Design the inner half of an oil swivel that passes two lines, each 250 bar and 20 L/min, between a grapple's fixed head and its endlessly turning body. Heights count from the top of the body's 15 mm deck, which has a 63 mm central hole and four M8 threads on an 80 mm circle. The housing on the head has a 55 mm bore from 60 to 155 mm, with oil galleries at 106 and 130 mm and seals at 94, 118 and 142 mm; it is lowered over the spindle with its seals fitted. Below, at −17 mm, a block seals round two oil ways 14 mm to either side of the axis, and is held by two M10 screws 19 mm out on the other axis; the deck's M8 threads lie at 45° to both axes. The slewing bearing between head and body has some play, which mustn't load the swivel. It turns at 17 rpm; 300 are needed yearly.

Seals at 250 bar want a hard, smooth journal, so I turn the spindle from 42CrMo4, grind it and chrome it to 54.9 mm.

Bolted down hard, it would be forced sideways by the bearing's play. Its 98 mm flange therefore has 11.5 mm holes for shoulder screws of 10 mm, which let it float 0.75 mm each way. At 9.7 mm the flange is 0.3 mm thinner than the shoulders are long, so it is never clamped. The 60 mm foot has room to move in the deck's hole.

The two long oil ways are 13 mm. The deeper one runs 152 mm, about 12 diameters; at 8 mm it would be 19 diameters and harder to drill straight. The ways leave 15 mm of steel between them.

Each 8 mm cross hole opens into a shallow waist of 53 mm diameter with ramped sides. The hole's edge lies about 1 mm below the journal, so the seals slide over it without being cut.

The part in FreeCAD (millimetres):

```python
"""Swivel spindle."""

import math
import FreeCAD as App
import Part
from FreeCAD import Vector

PIVOT_Z = 415
LEAD = 0.8  # chamfer round the foot's lower end


def polar(radius, angle, about=(0, 0)):
    return about[0] + radius * math.cos(math.radians(angle)), about[1] + radius * math.sin(math.radians(angle))


M10 = (10, 1.5, 8.5)
OIL_D = 8
BODY_H = 187
DECK_T = 15
SEAT_DEEP = 2  # depth of the slewing bearing's seats in the deck and in the head's base
RING_Z = PIVOT_Z + BODY_H + DECK_T - SEAT_DEEP
RACE_H = 36
RACE_STEP = 13
BASE_T = 15
BASE_Z = RING_Z + RACE_STEP + RACE_H - SEAT_DEEP + BASE_T
PORT_Z, GALLERY_STEP = 58, 12
GRIP_LINES = [(-20, PORT_Z + GALLERY_STEP), (20, PORT_Z - GALLERY_STEP)]
SPINDLE_D, SPINDLE_PLAY, SPINDLE_Z = 55, 0.1, RING_Z + SEAT_DEEP
SPINDLE_FLANGE, SPINDLE_FOOT_D, SPINDLE_DROP = (98, 9.7), 60, 17
SHOULDER_D = 10
SPINDLE_FLOAT = 0.75
SPINDLE_BOLTS = [polar(40, 45 + 90 * k) for k in range(4)]
SPINDLE_WAY_D = 13
SPINDLE_WAY_Y = 14
SPINDLE_WAY_PAST = 5
SPINDLE_WAIST = (53, 9, 15)  # the cross holes end below the journal, so the seals slide over them unhurt: floor, its width, and the width over the ramps
SWIVEL_H = 95
SPINDLE_L = BASE_Z - SPINDLE_Z + SWIVEL_H - 2
BLOCK_BOLTS = [(-19, 0), (19, 0)]
BLOCK_TAP = (17, 21)


def section(*points):
    """Half the section of a turned piece, from (diameter, z) points."""
    corners = [Vector(d / 2, 0, z) for d, z in points]
    return Part.Face(Part.makePolygon(corners + corners[:1]))


def drilling(at, way, *steps, point=False):
    """A stepped hole from a place along a way, from (diameter, depth) steps; it may end in the point of a 140 degree drill."""
    hole = None
    for d, depth in steps:
        step = Part.makeCylinder(d / 2, depth, at, way)
        hole = hole.fuse(step) if hole else step
    if point:
        hole = hole.fuse(Part.makeCone(d / 2, 0, d / 2 * math.tan(math.radians(20)), at + way * depth, way))
    return hole


SPINDLE_FOOT = [(SPINDLE_FOOT_D - 2 * LEAD, -SPINDLE_DROP), (SPINDLE_FOOT_D, LEAD - SPINDLE_DROP), (SPINDLE_FOOT_D, 0), (SPINDLE_FLANGE[0], 0), SPINDLE_FLANGE]
SPINDLE_HOLE = SHOULDER_D + 2 * SPINDLE_FLOAT
SPINDLE_JOURNAL = [(SPINDLE_D - SPINDLE_PLAY, SPINDLE_FLANGE[1]), (SPINDLE_D - SPINDLE_PLAY, SPINDLE_L - 4), (SPINDLE_D - SPINDLE_PLAY - 3, SPINDLE_L)]
SPINDLE_PORTS = [(math.copysign(1, y), BASE_Z - SPINDLE_Z + z) for y, z in GRIP_LINES]  # side and height of each cross hole
SPINDLE_WAISTS = []
for z in sorted(z for _, z in SPINDLE_PORTS):
    floor, width, over = SPINDLE_WAIST
    SPINDLE_WAISTS += [
        (SPINDLE_D - SPINDLE_PLAY, z - over / 2),
        (floor, z - width / 2),
        (floor, z + width / 2),
        (SPINDLE_D - SPINDLE_PLAY, z + over / 2),
    ]

drop = SPINDLE_DROP
up = Vector(0, 0, 1)
profile = section((0, -drop), *SPINDLE_FOOT, SPINDLE_JOURNAL[0], *SPINDLE_WAISTS, *SPINDLE_JOURNAL[1:], (0, SPINDLE_L))
spindle = profile.revolve(Vector(0, 0, 0), up, 360)
for x, y in SPINDLE_BOLTS:
    spindle = spindle.cut(Part.makeCylinder(SPINDLE_HOLE / 2, SPINDLE_FLANGE[1] + 2, Vector(x, y, -1)))
for x, y in BLOCK_BOLTS:
    spindle = spindle.cut(drilling(Vector(x, y, -drop), up, (M10[0], BLOCK_TAP[0]), (M10[2], BLOCK_TAP[1])))
for side, z in SPINDLE_PORTS:
    spindle = spindle.cut(drilling(Vector(0, side * SPINDLE_WAY_Y, -drop), up, (SPINDLE_WAY_D, drop + z + SPINDLE_WAY_PAST), point=True))
    spindle = spindle.cut(drilling(Vector(0, side * SPINDLE_D / 2, z), Vector(0, -side, 0), (OIL_D, SPINDLE_D / 2 - SPINDLE_WAY_Y)))

result = spindle.removeSplitter()
Part.show(result)
```
